This holder joins one rangefinder's board and optics and fixes them in a ring on a small aircraft. The datum is the beam axis at the board's back, with y up and z outward. The board is 31.2 x 25.4 x 1 mm, centred at y -2.9, and reaches 61 °C. In front of it stand a 14.4 mm barrel up to z 13.5, with a 12 mm lens domed to z 15.6, and three 8.4 mm emitter tubes up to z 15.6, 11.5 mm from the axis at 0°, 180° and 270°. The ring offers 1.8 mm vertical pins at x ±19.2, z -0.75, between clamping faces at y ±2.25. A third pin stands at x 0, z -2.8, on a seat at y -18.1. The gap in the ring is 34.8 mm wide, except at the ears. Boards must go in by hand without tools, 160 a year.

A snap fit is the quickest way to put in 160 boards a year, and at 61 °C it must not relax. Sintered PA12 does both, built with the frame flat so that the side bars bend along the layers.

The frame has 1.2 mm walls and is 34.2 mm wide. A front lip overlaps the board by 0.7 mm. Behind the board, a 4 mm wide barb on each side bar overlaps it by 0.8 mm. The barb's holding face slopes by 0.2 mm, which takes up the scatter of sintering.

Three struts 12.6 mm wide rise to a bezel, each pierced by a 9 mm hole for an emitter tube. The bezel's opening is 10.6 mm, smaller than the lens, and is relieved behind by 0.8 mm to clear its dome.

Two ears, 4.5 mm high, fill the space between the clamping faces. They and the foot lug have 2.4 mm holes for the pins.

CAD program (build123d, mm):

```python
"""Carrier."""

import math
from build123d import *

UP = (Align.CENTER, Align.CENTER, Align.MIN)
DOWN = (Align.CENTER, Align.CENTER, Align.MAX)
PLAY = 0.3  # a side, between printed pieces
LEAD_IN = 0.3
SENSOR_BOARD, SENSOR_BOARD_Y = (31.2, 25.4, 1), -2.9
CARRIER_WALL, CARRIER_FRAME_H, CARRIER_LIP = 1.2, 2.6, 0.7
CARRIER_W = SENSOR_BOARD[0] + 2 * (PLAY + CARRIER_WALL)
CARRIER_H, BEZEL_D, BEZEL_T, APERTURE = 15.6, 15.6, 1.8, 10.6
BEZEL_RELIEF = 0.8  # chamfer that clears the lens
STRUT_W, STRUT_T, STRUT_FOOT, STRUT_BLEND = 12.6, 2.4, 5, 6
EAR_X, EAR, EAR_Z = 19.2, (5, 4.5, 4.5), -0.75
LUG, LUG_Z = (7, 2.2, 6), -2.8
CLIP_W, CLIP_Y = 4, -4.6
BARB, BARB_SLOPE, BARB_RAMP = 0.8, 0.2, 2  # the holding face slopes, to take up the scatter of sintering
PIN_D = 1.8  # the ring's pins, which locate the carrier
EMITTER_R = 11.5
EMITTER_ANGLES = (0, 180, 270)
EMITTER_TUBE = 8.4
BARREL_D = 14.4


def polar(r, angle):
    return r * math.cos(math.radians(angle)), r * math.sin(math.radians(angle))


def emitters():
    return [polar(EMITTER_R, angle) for angle in EMITTER_ANGLES]


wide, high, thick = SENSOR_BOARD
side, rebate = CARRIER_W / 2, wide / 2 + PLAY
with BuildPart() as carrier:
    with BuildSketch(Plane((0, SENSOR_BOARD_Y, 0))):
        RectangleRounded(CARRIER_W, high + CARRIER_W - wide, 2)
        RectangleRounded(wide - 2 * CARRIER_LIP, high - 2 * CARRIER_LIP, 1, mode=Mode.SUBTRACT)
    extrude(amount=CARRIER_FRAME_H)
    # three sloping struts carry the bezel
    with BuildSketch(*[Plane.XZ.rotated((0, 0, angle)) for angle in EMITTER_ANGLES]) as strut:
        Polygon((0, CARRIER_H), (0, CARRIER_H - BEZEL_T), (BEZEL_D / 2 - 1, CARRIER_H - BEZEL_T), (side - STRUT_T, STRUT_FOOT),
                (side - STRUT_T, thick), (side, thick), (side, STRUT_FOOT), (BEZEL_D / 2, CARRIER_H), align=None)
        fillet(strut.vertices().group_by(Axis.Y)[1], STRUT_BLEND)
    extrude(amount=STRUT_W / 2, both=True)
    with Locations((0, 0, CARRIER_H)):
        Cylinder(BEZEL_D / 2 - 0.1, BEZEL_T, align=DOWN)
        CounterSinkHole(APERTURE / 2, APERTURE / 2 + LEAD_IN)
    with Locations((0, 0, CARRIER_H - BEZEL_T)):
        Cone(APERTURE / 2 + BEZEL_RELIEF, APERTURE / 2, BEZEL_RELIEF, align=UP, mode=Mode.SUBTRACT)
    with Locations(emitters()):
        Hole(EMITTER_TUBE / 2 + PLAY)
    Cylinder(BARREL_D / 2 + PLAY, CARRIER_H - BEZEL_T, align=UP, mode=Mode.SUBTRACT)
    # ears and foot lug, each on a pin of the ring
    with Locations((EAR_X, 0, EAR_Z), (-EAR_X, 0, EAR_Z)):
        Box(*EAR)
        Cylinder(PIN_D / 2 + PLAY, EAR[1], rotation=(90, 0, 0), mode=Mode.SUBTRACT)
        Cylinder(0.8, EAR[2], mode=Mode.SUBTRACT)
    with Locations((side - CARRIER_WALL / 2, 0, 0), (CARRIER_WALL / 2 - side, 0, 0)):
        Box(CARRIER_WALL, EAR[1], EAR[2] / 2 - EAR_Z, align=DOWN)
    with Locations((0, -rebate - LUG[1] / 2, LUG_Z)):
        Box(LUG[0], LUG[1], LUG[2])
        Cylinder(PIN_D / 2 + PLAY, LUG[1], rotation=(90, 0, 0), mode=Mode.SUBTRACT)
    with Locations((0, -rebate - LUG[1] / 2, 0)):
        Box(STRUT_W, LUG[1], 2 * thick)
    with BuildSketch(Plane((0, SENSOR_BOARD_Y, 0))):
        RectangleRounded(wide + 2 * PLAY, high + 2 * PLAY, 1)
    extrude(amount=thick, mode=Mode.SUBTRACT)
    # a barb on each side bar snaps behind the board
    with BuildSketch(Plane.XZ.offset(-CLIP_Y)):
        barb, land = wide / 2 - BARB, BARB_SLOPE + 0.5
        Polygon((side, 0), (wide / 2, 0), (barb, -BARB_SLOPE), (barb, -land), (rebate, -land - BARB_RAMP), (side, -land - BARB_RAMP), align=None)
        mirror(about=Plane.YZ)
    extrude(amount=CLIP_W / 2, both=True)

result = carrier.part
```
